A 3 kg battery drops on to this shelf between a hand truck's two uprights, and connects there.

Datum: the battery's underside, the middle between the uprights, and the centre of their depth.
1. Uprights: inner faces 298 mm apart, 42 mm deep.
2. One M4 screw through each upright, 13 mm down, on the centre of its depth. The shelf must not turn about these screws.
3. Two contact pins, 6 mm thick, 22 mm to each side and 25 mm to the rear. Each has a collar 11 mm wide and 1.5 mm high, and a nut 8 mm down.
4. The battery's sockets have collars 15 mm wide that stand 1.5 mm below its underside.
5. Two wires leave through the right upright, as seen from the front, 13 mm down, 10 mm ahead of and behind its centre, in bushes 7.8 mm wide.
6. Up to 47 A, rain, and drops from 36 mm.
7. 400 a year.

Two live contacts at up to 47 A need an insulating, flame-retardant shelf, so I mould it in ABS V0. It is a tray turned upside down, 24 mm high with 2.5 mm walls, open underneath for nuts and wiring. Its sides have 0.6 degrees of draft.

With a single screw at each end the shelf could tip under the battery. Its rear part is therefore 6.3 mm longer at each end, and these ears bear against the backs of the uprights.

The part between the uprights is 297.4 mm long at its open edge, 0.6 mm less than their gap. A moulding of this length varies by about 0.5 mm either way, so at the full 298 mm many would not go in.

Each pin stands in a recess 3.3 mm deep and 16 mm wide. That takes the pin's collar and the socket's collar, 3 mm together, so the battery rests on the shelf's top. The recess has its own floor and wall, and a boss carries the pin down to its nut at 8 mm.

Rain gets into the recesses, and the pin's collar covers the hole in each floor. In a closed recess up to 3.3 mm of water would stand round a live contact and corrode it. Each recess therefore drains through a slot 6 mm wide, out through the rear wall, whose floor falls from 3.3 to 4.5 mm deep. Solid plastic under the slot keeps the water off the nuts and wiring. The slot is open at the top, so it needs no side core.

The screw holes and two 8.5 mm wire holes lie across the mould's opening. I drill them afterwards, which saves side cores in the tool.

The model, in FreeCAD:

```python
"""Dock shelf.

x runs to the right as seen from the front, y to the rear, and z up from the battery's underside.
y = 0 lies 47 behind the centre of the uprights' depth; PACK_Z and SHELF_SCREW_Z are heights above the ground.
"""

import math

import FreeCAD as App
import Part
from FreeCAD import Vector

SIDES = (-1, 1)  # left, right
UPRIGHT_W = 31
UPRIGHT_D = 42
UPRIGHT_OUT = 180
MAST_Y = -47
MAST_IN = UPRIGHT_OUT - UPRIGHT_W
PACK_Z = 460
PACK_Y = -22
DOCK_PIN_D = 6
DOCK_BOSS_LEN = 8
CONTACT_X = 22
CONTACT_COLLAR = 1.5
DOCK_WALL, LOW_DRAFT = 2.5, 0.6
SHELF_H, SHELF_FRONT, SHELF_REAR, SHELF_EAR, SHELF_SCREW_Z, WIRE_SPREAD, WIRE_HOLE = 24, -65, -10, 6, 447, 10, 8.5
SHELF_PLAY = 0.3  # between each end and its upright
DRAIN_W, DRAIN_FROM, DRAIN_DEPTH = 6, -15, 4.5  # the floor falls from the recess to this depth at the rear
CLEAR = {3: 3.4, 4: 4.5, 5: 5.5, 6: 6.6, 8: 9, 10: 10.5}  # clearance holes

UP = Vector(0, 0, 1)


def shelf_body(inset):
    """The outside of the shelf, or with the wall as inset its room; z = 0 is its top."""
    lean = (SHELF_H - inset) * math.tan(math.radians(LOW_DRAFT))
    half = MAST_IN - SHELF_PLAY - inset
    ear = MAST_IN + SHELF_EAR - inset  # ears behind the uprights keep it level
    front = SHELF_FRONT + inset
    step = MAST_Y + UPRIGHT_D / 2 + inset
    rear = SHELF_REAR - inset

    # corners of the right half, each at the foot and at the top; the draft rounds the inner corner
    right = [
        ((half, front), (half - lean, front + lean)),
        ((half, step), (half - lean, step)),
        ((half, step), (half, step + lean)),
        ((ear, step), (ear - lean, step + lean)),
        ((ear, rear), (ear - lean, rear - lean)),
    ]
    left = [((-x, y), (-u, v)) for (x, y), (u, v) in reversed(right)]
    corners = [(Vector(x, y, -SHELF_H), Vector(u, v, -inset)) for (x, y), (u, v) in right + left]

    faces, foot, top = [], [], []
    for (a, a_top), (b, b_top) in zip(corners, corners[1:] + corners[:1]):
        if a.isEqual(b, 1e-7):
            faces.append(Part.makeLine(a, a_top).revolve(a, -UP, 90))
            top.append(Part.Vertex(a_top).revolve(a, -UP, 90))
        else:
            faces.append(Part.Face(Part.makePolygon([a, b, b_top, a_top, a])))
            foot.append(Part.makeLine(a, b))
            top.append(Part.makeLine(a_top, b_top))
    faces += [Part.Face(Part.Wire(foot)), Part.Face(Part.Wire(top))]
    body = Part.Solid(Part.makeShell(faces))

    middle = Vector(0, front + lean, -inset)
    front_edge = [e for e in body.Edges if e.CenterOfMass.isEqual(middle, 1e-3)]
    return body.makeFillet(3.5 - inset, front_edge)


DOCK_SEAT = 2 * CONTACT_COLLAR + 0.3  # takes the collars of pin and socket


def drain_rib(side):
    """Solid plastic under a drain, from the boss into the rear wall."""
    depth = DRAIN_DEPTH + DOCK_WALL
    sections = []
    for z, lean in ((0, 0), (-depth, depth * math.tan(math.radians(LOW_DRAFT)))):
        x0 = side * CONTACT_X - DRAIN_W / 2 - DOCK_WALL + lean
        x1 = side * CONTACT_X + DRAIN_W / 2 + DOCK_WALL - lean
        y0, y1 = PACK_Y + lean, SHELF_REAR - 1 - lean
        sections.append(Part.makePolygon([
            Vector(x0, y0, z), Vector(x1, y0, z), Vector(x1, y1, z), Vector(x0, y1, z), Vector(x0, y0, z)]))
    return Part.makeLoft(sections, True, True)


def dock_shelf_moulding():
    shelf = shelf_body(0).cut(shelf_body(DOCK_WALL))  # open underneath

    solids, seats, drains = [], [], []
    for side in SIDES:
        place = Vector(side * CONTACT_X, PACK_Y, 0)
        # the seams of collar and seat point to the rear, where rib and drain take them away
        collar_h = DOCK_SEAT + DOCK_WALL
        collar = Part.makeCylinder(9.4, collar_h, place - UP * collar_h).rotated(place, UP, 90)
        boss = Part.makeCone(6.3, 6.5, DOCK_BOSS_LEN, place - UP * DOCK_BOSS_LEN)
        solids += [drain_rib(side), collar, boss]

        seats.append(Part.makeCone(7.9, 8, DOCK_SEAT, place - UP * DOCK_SEAT).rotated(place, UP, 90))
        seats.append(Part.makeCylinder(DOCK_PIN_D / 2 + 0.15, SHELF_H, place - UP * SHELF_H))

        # the drains, open at the top and a little wider there
        half = [(DRAIN_W / 2, 0), (DRAIN_W / 2 + 0.06, 5.5)]
        outline = half + [(-x, z) for x, z in half[::-1]]
        points = [Vector(side * CONTACT_X + x, DRAIN_FROM, z - DOCK_SEAT) for x, z in outline]
        fall = Vector(0, SHELF_REAR - DRAIN_FROM, DOCK_SEAT - DRAIN_DEPTH).normalize()
        drains.append(Part.Face(Part.makePolygon(points + points[:1])).extrude(fall * 6))

    shelf = shelf.multiFuse(solids).removeSplitter()
    return shelf.cut(seats).cut(drains)


SHELF_HOLES = [*[(side, MAST_Y, CLEAR[4]) for side in SIDES], *[(1, MAST_Y + way * WIRE_SPREAD, WIRE_HOLE) for way in SIDES]]  # end, place and diameter

shelf = dock_shelf_moulding()
for side, y, d in SHELF_HOLES:
    start = Vector(side * MAST_IN, y, SHELF_SCREW_Z - PACK_Z)
    shelf = shelf.cut(Part.makeCylinder(d / 2, DOCK_WALL + 1, start, Vector(-side, 0, 0)))

result = shelf
Part.show(result)
```
